Inside an electronics tunnel, leads run from a controller to sockets, fans and switches. They need something to be tied to, so that they keep clear of the fans.

- The tunnel's two side walls are 260 mm apart, face to face.
- One M4 screw enters through each wall, on a common axis square to the walls.
- The leads run in two rows, 8 and 14 mm to one side of that axis.
- Up to fifteen leads are tied along the middle 210 mm, at places chosen during wiring, with ties up to 4 mm wide.
- A tug of 10 N on one lead must not bend it for good.
- Air flows past; it may block no more than 20 mm of the tunnel's height.
- Two per product, so 600 a year.

A strip with both ends bent over spans the walls with one screw at each end. It is 2 mm 5052-H32 sheet, 16 mm wide and 260 mm over its end legs. Each leg holds an M4 clinch nut, so the screws go in from outside the tunnel and no one has to hold a nut.

The legs set the web 10 to 12 mm off the screw axis, between the two rows of leads. Twenty-two holes of 5 mm at 10 mm pitch let a tie go almost anywhere along the bar, and they pass a 4 mm tie.

The holes leave 11 mm of width. A 10 N tug at mid-span gives 625 N mm at the nearest hole. On 7.3 mm³ that is 85 MPa, below the yield of this sheet. The strip is laser-cut, bent and conversion-coated.

The part in FreeCAD (millimetres):

```python
"""Tie bar. A pierced strip across the tunnel, to which the leads are tied. The origin is at its right-hand screw."""

import math

import FreeCAD as App
import Part
from FreeCAD import Vector

SHEET = 2
PLATE = 5
BEND = 2 * SHEET
CLINCH = {3: 4.2, 4: 5.4}  # holes for self-clinching nuts and standoffs
TUNNEL_X = 130
TIE_BAR = 16
TIE_BAR_REACH = 12
TIE_HOLE = 5
TIE_PITCH = 10
X, Y, Z = Vector(1, 0, 0), Vector(0, 1, 0), Vector(0, 0, 1)


def holes(places, diameter, axis, depth=2 * PLATE):
    """Cylinders to cut, each with its middle at its place."""
    return [Part.makeCylinder(diameter / 2, depth, place - axis * (depth / 2), axis) for place in places]


def slab(low, high):
    size = high - low
    return Part.makeBox(size.x, size.y, size.z, low)


def flange(start, along, out, up, length, t=SHEET):
    """A square bend of inside radius t and its leg; start is where the sheet's outer face ends."""

    def at(u, v):
        return start + out * u + up * v

    def bend(radius):
        middle = radius * math.sqrt(0.5)
        return Part.Arc(at(0, 2 * t - radius), at(middle, 2 * t - middle), at(radius, 2 * t)).toShape()

    section = Part.Wire([
        bend(2 * t),
        Part.makeLine(at(2 * t, 2 * t), at(2 * t, length)),
        Part.makeLine(at(2 * t, length), at(t, length)),
        Part.makeLine(at(t, length), at(t, 2 * t)),
        bend(t),
        Part.makeLine(at(0, t), at(0, 0)),
    ])
    return Part.Face(section).extrude(along)


half, left = TIE_BAR / 2, BEND - 2 * TUNNEL_X
bar = slab(Vector(-half, -TIE_BAR_REACH, left), Vector(half, SHEET - TIE_BAR_REACH, -BEND))
for side, z in ((-1, left), (1, -BEND)):
    bar = bar.fuse(flange(Vector(-half, -TIE_BAR_REACH, z), X * TIE_BAR, Z * side, Y, TIE_BAR_REACH + half))
bar = bar.removeSplitter()

screws = [Vector(0, 0, 0), Vector(0, 0, -2 * TUNNEL_X)]
ties = [Vector(0, -TIE_BAR_REACH, -TUNNEL_X + (i - 10.5) * TIE_PITCH) for i in range(22)]
bar = bar.cut(holes(screws, CLINCH[4], Z) + holes(ties, TIE_HOLE, Y))

result = bar
Part.show(result)
```
